- Carries the control box in the hold of a survey boat, and lifts out through the hatch with the box on it.
- Datum: middle of the plate; x along the boat, y across.
- Below: two rails along the boat at y = ±112, each 12 wide, with M4 threads at x = ±68.
- The same four points hold 70 mm standoffs, 7 mm across flats, with M4 studs 8 long. They carry a second deck of gear, about 1.5 kg.
- Control box: 160 × 160, about 1 kg, with M3 threads in its floor at x = ±74, y = ±74.
- The hatch is 242 mm wide in y.
- Shocks of 5 g from landing and transport. Damp air.
- 100 a year.

A folded sheet is enough here. I cut 1.5 mm aluminium 5052 by laser, which bends without cracking and resists damp air, and fold up both long edges by 12 mm.

The plate is 236 mm across the boat, so it passes the 242 mm hatch and still reaches both rails. It is 172 mm along the boat, which leaves the box 4.5 mm clear of each fold. The standoffs' studs pass through the plate into the rails, so the upper gear's weight goes straight down and doesn't bend the sheet.

Only the box loads the plate. At 5 g its 1 kg puts about 12 N on each foot, 38 mm in from the rail's screws. Even without its fold, the strip beside the window would see only about 55 MPa. So I cut a window of 120 × 196 from the middle to save weight, and the folds keep the rest stiff.

CAD program (FreeCAD, mm):

```python
"""Equipment plate. Lifts out of the hatch with the control box on it.

x is measured along the boat here, so the plate's middle lies at x = 778, y = 0; its underside is at z = 0.
"""

import FreeCAD as App
import Part
from FreeCAD import Vector

STRINGER_Y = 112
SHEET_T = 1.5
FOLD_H = 12
TRAY_L = 236
PLATE_X, PLATE_W, PLATE_HOLE_PITCH = 778, 172, 136
BOX_AT = (PLATE_X, 0)
BOX_SCREW = 74
CLEARANCE = {3: 3.4, 4: 4.5, 6: 6.6}


def round_bottom(box, radius):
    """Round the two bottom edges that run along y, on a box centred on y = 0."""
    z = min(v.Z for v in box.Vertexes)
    edges = [e for e in box.Edges if abs(e.CenterOfMass.z - z) < 1e-4 and abs(e.CenterOfMass.y) < 1e-4]
    return box.makeFillet(radius, edges)


def channel(width, height, length):
    """Sheet with two edges folded up; it runs along y."""
    outer = Part.makeBox(width, length, height, Vector(-width / 2, -length / 2, 0))
    inner_width = width - 2 * SHEET_T
    inner = Part.makeBox(inner_width, length, height, Vector(-inner_width / 2, -length / 2, SHEET_T))
    return round_bottom(outer, 2 * SHEET_T).cut(round_bottom(inner, SHEET_T))


BOX_SCREWS = [(i * BOX_SCREW, j * BOX_SCREW) for i in (-1, 1) for j in (-1, 1)]
PLATE_HOLES = [(PLATE_X + i * PLATE_HOLE_PITCH / 2, j * STRINGER_Y) for i in (-1, 1) for j in (-1, 1)]
BOX_FEET = [(BOX_AT[0] + x, BOX_AT[1] + y) for x, y in BOX_SCREWS]
PLATE_WINDOW = (120, 196, 12)


def plate_cutouts():
    cutouts = [Part.makeCylinder(CLEARANCE[4] / 2, SHEET_T, Vector(x, y, 0)) for x, y in PLATE_HOLES]
    cutouts += [Part.makeCylinder(CLEARANCE[3] / 2, SHEET_T, Vector(x, y, 0)) for x, y in BOX_FEET]
    length, width, radius = PLATE_WINDOW
    window = Part.makeBox(length, width, SHEET_T, Vector(BOX_AT[0] - length / 2, BOX_AT[1] - width / 2, 0))
    corners = [e for e in window.Edges if abs(e.CenterOfMass.z - SHEET_T / 2) < 1e-4]
    cutouts.append(window.makeFillet(radius, corners))
    return cutouts


plate = channel(PLATE_W, FOLD_H, TRAY_L).translated(Vector(PLATE_X, 0, 0))
plate = plate.cut(plate_cutouts())

result = plate.removeSplitter()
Part.show(result)
```
